Between a robot's body and its hollow mast column sits a foot, and I'd like you to draw it. Origin: the column's axis on the body's deck, front toward −y.

The column starts at z 22, with corners at (0,−79), (±63,−55), (±76,53) and (±58,75). Three ribs, 13 wide, run down it at (0,−79) and (±76,53) and on into the foot. The column's underside has a 10 mm recess, 2.2 deep, round each bolt. M5 bolts run down through it at (±32,±48) into a plate under the deck. Dowels, 5 mm, stand 8 high at (0,±60). Two sealed sockets with 16 mm threads sit at (±16,8), their flanges at z 4, over an 80 mm hole in the deck. A 1.5 mm foam frame, 8 wide, must be squeezed by a third against the deck.

A fan blows down the column, and part of its air leaves through the foot. Rain gets into the column. It must run out, and never reach the deck's holes. A shove of 100 N acts 335 mm above the deck. The deck is 390 wide and runs from y −112 to 145. Sun and rain; 30 a year.

Water decides the shape: the floor is shut, and everything that passes it stands on a boss. Two openings at the back, 8 x 3 mm and level with the floor, let the rain out. Sixteen vents in the slope let the air out, and any rain that they let in leaves the same way.

I print it in ASA and paint it. ASA stands sun, and 30 a year don't pay for a mould.

The foot flares 14 mm beyond the column on every side. That gives the shove a wider base and leaves room for the foam outside all the deck's holes. The foam lies in a 1 mm groove, so 0.5 of its 1.5 mm is squeezed.

Bolts pass 16 mm bosses, which carry their clamping force straight down. If the foot turned about one pair, the other pair would see 100 x 335 / 64 / 2 = 262 N each. Pilots, 9 mm across and 2 high, centre the column.

The rear dowel has a round hole and the front one a slot, so the print's shrinkage can't jam them. The front bolts need room too: they stand 113 mm from the rear dowel, where ASA's shrinkage of about 0.5% moves their holes 0.56 mm, and a 5.5 mm hole and the dowel's play would allow only 0.35. So all four bolt holes are 6.5 mm, which allows 0.85.

The column, printed in ASA as well, shrinks about its own middle: its bolt holes, 58 mm out, move 0.29 mm, and 5.5 mm holes would allow 0.25. I ask its designer for 6.5 mm there too.

The model, in CadQuery:

```python
"""Mast foot. Heights count from the ground under the robot: the deck lies at z = 325."""

import math
import cadquery as cq

WALL = 3  # the foot's floor and sides
GAP = 0.2  # round printed pieces
DECK_Z = 325
FOOT_Z = DECK_Z
FOOT_KNEE = 335
FOOT_FLARE = 14
COLUMN_Z = 347
COLUMN_PLAN = [(0, -79), (63, -55), (76, 53), (58, 75)]  # left half
RIB_W, RIB_TOP, RIB_PROUD, FIN_ANGLE = 13, 465, 16, 35
FOOT_VENTS, FOOT_VENT_PITCH = 4, 10.5
MAST_BOLTS = [(x, y) for x in (32, -32) for y in (48, -48)]
MAST_PINS = [(0, 60), (0, -60)]
MAST_PILOT = 9
FOOT_BOLT_HOLE = 6.5  # the print's shrinkage moves the front ones 0.56
MAST_PIN_SLOT = 6.6
MAST_PIN_DEEP = 9
MAST_SOCKETS = [(16, 8), (-16, 8)]
MAST_SOCKET_Z = 329
MAST_GASKET = (3, 11)
FOAM_GROOVE = 1
FOOT_DRAINS = (-25, 25)
UP = (0, 0, 1)


def both_sides(half):
    return half + [(-x, y) for x, y in half[::-1] if x]


def block(x, y, z):
    """A box between pairs of limits."""
    return cq.Workplane("XY", origin=(x[0], y[0], z[0])).box(x[1] - x[0], y[1] - y[0], z[1] - z[0], centered=False)


def rods(points, d, low, high):
    """Upright round bars, for bosses and holes."""
    return cq.Workplane("XY", origin=(0, 0, low)).pushPoints(points).circle(d / 2).extrude(high - low)


def inset(corners, by):
    """The corners of a counter-clockwise polygon whose sides have moved in."""
    normals = [cq.Vector(a[1] - b[1], b[0] - a[0]).normalized() for a, b in zip(corners, corners[1:] + corners[:1])]
    moved = [cq.Vector(*c) + (m + n) * (by / (1 + m.dot(n))) for c, m, n in zip(corners, normals[-1:] + normals, normals)]
    return [(p.x, p.y) for p in moved]


def column_outline(depth, z):
    return cq.Wire.makePolygon([cq.Vector(x, y, z) for x, y in inset(both_sides(COLUMN_PLAN), depth)], close=True)


def column_loft(*sections):
    """A straight-sided loft through outlines, from (depth, z) pairs."""
    return cq.Workplane(obj=cq.Solid.makeLoft([column_outline(depth, z) for depth, z in sections], True))


def column_prism(depth, low, high):
    return cq.Workplane("XY", origin=(0, 0, low)).polyline(inset(both_sides(COLUMN_PLAN), depth)).close().extrude(high - low)


def column_face(k):
    """The left half's front (0) or side (1) face; x runs back along it, y is the height."""
    a, b = cq.Vector(*COLUMN_PLAN[k]), cq.Vector(*COLUMN_PLAN[k + 1])
    return cq.Plane(origin=a, xDir=b - a, normal=(b - a).cross(cq.Vector(UP)))


def mast_ribs():
    """Three buttresses that flare from the column's corners down to the rim of the foot."""
    ribs = []
    for heading, corner in ((-90, COLUMN_PLAN[0]), (FIN_ANGLE, COLUMN_PLAN[2]), (180 - FIN_ANGLE, COLUMN_PLAN[2])):
        reach = math.hypot(*corner)
        root = reach - (WALL if heading < 0 else 2 * WALL)
        rib = (
            cq.Workplane("XZ")
            .moveTo(root, RIB_TOP)
            .lineTo(root, FOOT_KNEE - 1)
            .lineTo(reach + RIB_PROUD - 1, FOOT_KNEE - 1)
            .threePointArc((reach + 3, (FOOT_KNEE + RIB_TOP) / 2), (root, RIB_TOP))
            .close()
            .extrude(RIB_W / 2, both=True)
        )
        ribs.append(rib.rotate((0, 0, 0), (0, 0, 1), heading))
    return ribs


def foot_frame(gap=0):
    """The groove round the gasket's outline, under the rim of the foot."""
    outer, inner = [
        column_prism(depth - FOOT_FLARE, FOOT_Z, FOOT_Z + FOAM_GROOVE).edges("|Z").fillet(4)
        for depth in (MAST_GASKET[0] - gap, MAST_GASKET[1] + gap)
    ]
    return outer.cut(inner)


foot = column_loft((-FOOT_FLARE, FOOT_Z), (-FOOT_FLARE, FOOT_KNEE), (0, COLUMN_Z))
for rib in mast_ribs():
    foot = foot.union(rib.intersect(block((-150, 150), (-150, 150), (FOOT_Z, COLUMN_Z))))
foot = (
    foot.intersect(column_prism(-FOOT_FLARE, FOOT_Z, COLUMN_Z))
    .cut(column_loft((WALL - FOOT_FLARE, FOOT_Z + WALL), (WALL - FOOT_FLARE, FOOT_KNEE - 1), (-6, FOOT_KNEE + 3)))
    .cut(column_prism(WALL + 2, FOOT_KNEE, COLUMN_Z))
)

# the floor is shut: rain runs past these
foot = (
    foot.union(rods(MAST_BOLTS, 16, FOOT_Z, COLUMN_Z))
    .union(rods(MAST_PINS, 12, FOOT_Z, FOOT_Z + 12))
    .union(rods(MAST_SOCKETS, 24, FOOT_Z, MAST_SOCKET_Z))
)
back = COLUMN_PLAN[-1][1] + FOOT_FLARE
for x in FOOT_DRAINS:  # and out at the back
    foot = foot.cut(block((x - 4, x + 4), (back - WALL - 1, back), (FOOT_Z + WALL, FOOT_Z + 2 * WALL)))

foot = (
    foot.union(rods(MAST_BOLTS, MAST_PILOT, COLUMN_Z, COLUMN_Z + 2))  # pilots for the column
    .cut(rods(MAST_BOLTS, FOOT_BOLT_HOLE, FOOT_Z, COLUMN_Z + 2))
    .cut(rods(MAST_SOCKETS, 16.4, FOOT_Z, COLUMN_Z + 2))
    .cut(rods(MAST_PINS[:1], 5 + GAP, FOOT_Z, FOOT_Z + MAST_PIN_DEEP))
)

# the front dowel only sets the heading
foot = foot.cut(cq.Workplane("XY", origin=(*MAST_PINS[1], FOOT_Z)).slot2D(MAST_PIN_SLOT, 5 + GAP, 90).extrude(MAST_PIN_DEEP))

foot = foot.cut(foot_frame(0.3))
# the groove weeps here, outside the gasket
foot = foot.cut(block((-3, 3), (back - MAST_GASKET[0], back), (FOOT_Z, FOOT_Z + FOAM_GROOVE)))

for face, middle, pitch in ((column_face(0), 38, FOOT_VENT_PITCH), (column_face(1), 54, FOOT_VENT_PITCH + 1)):
    for low, out in ((FOOT_KNEE - 1, 10), (FOOT_KNEE + 2.4, FOOT_FLARE)):  # the vent and its sill
        vents = (
            cq.Workplane(face)
            .workplane(offset=4)
            .center(middle, (low + COLUMN_Z) / 2)
            .rarray(pitch, 1, FOOT_VENTS, 1)
            .rect(8.4, COLUMN_Z - low)
            .extrude(out - 4)
        )
        foot = foot.cut(vents).cut(vents.mirror("YZ", (0, 0, 0)))

result = foot
```
